In a contact block this part takes the current from the wires to a fixed contact, 10 A continuously, and 800,000 are needed a year. Along its length, from the block's middle: the contact is a silver rivet with a 2.5 mm shank at 6.3 mm, set on the upper face in half of the blocks and on the lower face in the others; an M3 screw, 7 mm long with a captive clamp plate of 6.4 x 7.2 mm, comes from below at 15 mm and clamps two 1.5 mm² wires, one on each side. The slot that holds it is 7.6 mm wide and ends at 19.1 mm, and guide ribs for a moving part stand up to 3.05 mm from the middle.

One flat strip with a rivet hole and a thread does the job. Because it has no bends, the rivet can go in from either face, so one tool serves both kinds of block.

The strip is 15.8 x 7.4 mm, from 3.2 to 19 mm, which clears the ribs and the end of the slot. It is 1.7 mm thick. Beside the screw hole (7.4 - 3) x 1.7 = 7.5 mm² is left, so 10 A gives 1.3 A/mm².

An M3 thread in 1.7 mm of brass would have little more than three turns. A drawn collar, 3.8 mm across, adds 0.7 mm, which makes 2.4 mm and nearly five turns, the height of an M3 nut. It stands on the side away from the clamp, so the wires lie on a flat face.

The brass within the 2.5 mm tapping hole limits the collar's size. A collar 4.7 mm across and 1.3 mm high would give six turns, but it takes 0.785 x (4.7² - 2.5²) x 1.3 = 16 mm³, and the strip has only 0.785 x 2.5² x 1.7 = 8.3 mm³ to give there. The smaller collar takes 0.785 x (3.8² - 2.5²) x 0.7 = 4.5 mm³, and a 1.6 mm pilot hole leaves 4.9 mm³ for it.

Brass C260 draws well, which the collar needs. A progressive tool pierces, collars, taps and blanks the strip, and the part is then tumbled.

The model, in FreeCAD:

```python
"""Terminal."""

import FreeCAD as App
import Part
from FreeCAD import Vector

TERMINAL_T = 1.7
STAMP_R = 1
TIP_X = 6.3
FIXED_HOLE = 2.6
TERMINAL_FROM, TERMINAL_TO, TERMINAL_W, TERMINAL_SCREW, COLLAR_H = 3.2, 19, 7.4, 15, 0.7
COLLAR_D = 3.8  # as much as the brass from the tapping hole can form

terminal = Part.makeBox(
    TERMINAL_TO - TERMINAL_FROM, TERMINAL_W, TERMINAL_T,
    Vector(TERMINAL_FROM, -TERMINAL_W / 2, 0),
)
upright = [e for e in terminal.Edges if e.BoundBox.ZLength > TERMINAL_T / 2]
terminal = terminal.makeFillet(STAMP_R, upright)

# drawn collar, tapped M3
collar = Part.makeCylinder(COLLAR_D / 2, TERMINAL_T + COLLAR_H, Vector(TERMINAL_SCREW, 0, 0))
terminal = terminal.fuse(collar).removeSplitter()

terminal = terminal.cut([
    Part.makeCylinder(3 / 2, TERMINAL_T + COLLAR_H, Vector(TERMINAL_SCREW, 0, 0)),
    Part.makeCylinder(FIXED_HOLE / 2, TERMINAL_T, Vector(TIP_X, 0, 0)),
])

result = terminal.removeSplitter()
Part.show(result)
```
